- Stiffens one quarter of a thin square floor from below.
- Floor: 1.2 mm aluminium, 390 mm square. Datum: its centre, with one axis toward the middle of an edge.
- The floor is already held along both diagonals by legs 38 mm wide.
- M4 nuts in the floor: one 78 mm out on the axis, two 145 mm out and 67 mm to either side.
- Load: about 2 kg of batteries and fittings, 140 to 209 mm out, so partly past the floor's edge; allow three times their weight.
- Keep clear: 12 mm pins 183 mm out, and sockets and posts that hang through the floor between the legs. Also 7 mm rivet heads under the floor: in two quarters 167 mm out, on the axis and 100 mm to either side; in the other two 128 mm out and 60 mm to either side. These differ from quarter to quarter, but one design should fit all four.
- Depth below the floor: 20 mm.
- 40 a year, outdoors.

A solid plate would stiffen the floor but would cover the sockets and posts. I cut an open truss from 2.5 mm 5052 sheet instead, by laser and with no bends.

Two bars run out at 45° from the inner nut, parallel to the legs. One crossbar joins the two outer nuts and another lies 173 mm out, under the batteries. Its edge ends at 175.5 mm, 1.5 mm short of the pins. The sockets and posts pass through its openings or beside its bars in every quarter.

One notch lets all the rivets clear. In two quarters a straight inner edge on the outer crossbar, 170.5 mm out, would touch the rivet head on the axis: 167 + 3.5 = 170.5 mm. That edge therefore has a round notch of 4.5 mm radius about the rivet's centre, which gives a 1 mm gap and leaves 4 mm of bar.

The bars are 5 mm wide. Stiffness grows with the cube of thickness, so each is as stiff as 5 × (2.5/1.2)³ = 45 mm of the floor's own sheet. At the notch this falls to 4 × (2.5/1.2)³ = 36 mm. Round pads, 12 mm across, surround the three 4.5 mm screw holes. A folded rib would be stiffer for its mass, but would need bending and more depth. How far the loaded floor still sags is to be tested.

CAD program (build123d, mm):

```python
"""Floor rib."""

from build123d import *

CLEAR = {2.5: 2.9, 3: 3.4, 4: 4.5, 5: 5.5}  # ISO 273 clearance holes
RIB_APEX, RIB_CROSS, RIB_EDGE, RIB_W, RIB_T = 78, 145, 173, 5, 2.5
RIVET_X, RIVET_NOTCH_D = 167, 9  # the floor's rivet on the axis, and the room round its 7 mm head
LOW = (Align.CENTER, Align.CENTER, Align.MIN)
CUT = Mode.SUBTRACT


def holes(points, d, start, end, plane=Plane.XY, mode=CUT):
    """Round holes square to the plane, between two heights over it."""
    with Locations(plane.offset(min(start, end))), Locations(*points):
        Cylinder(d / 2, abs(end - start), align=LOW, mode=mode)


RIB_SCREWS = [(RIB_APEX, 0), (RIB_CROSS, RIB_APEX - RIB_CROSS), (RIB_CROSS, RIB_CROSS - RIB_APEX)]

with BuildPart() as truss:
    with BuildSketch():
        for reach in (RIB_CROSS, RIB_EDGE):
            with Locations((reach, 0)):
                SlotCenterToCenter(2 * (reach - RIB_APEX), RIB_W, rotation=90)
        for s in (-1, 1):
            SlotCenterPoint(((RIB_APEX + RIB_EDGE) / 2, s * (RIB_EDGE - RIB_APEX) / 2), (RIB_APEX, 0), RIB_W)
        with Locations(*RIB_SCREWS):
            Circle(6)
    extrude(amount=RIB_T)
    holes(RIB_SCREWS, CLEAR[4], 0, RIB_T)
    holes([(RIVET_X, 0)], RIVET_NOTCH_D, 0, RIB_T)  # notches the outer crossbar's inner edge

result = truss.part
```
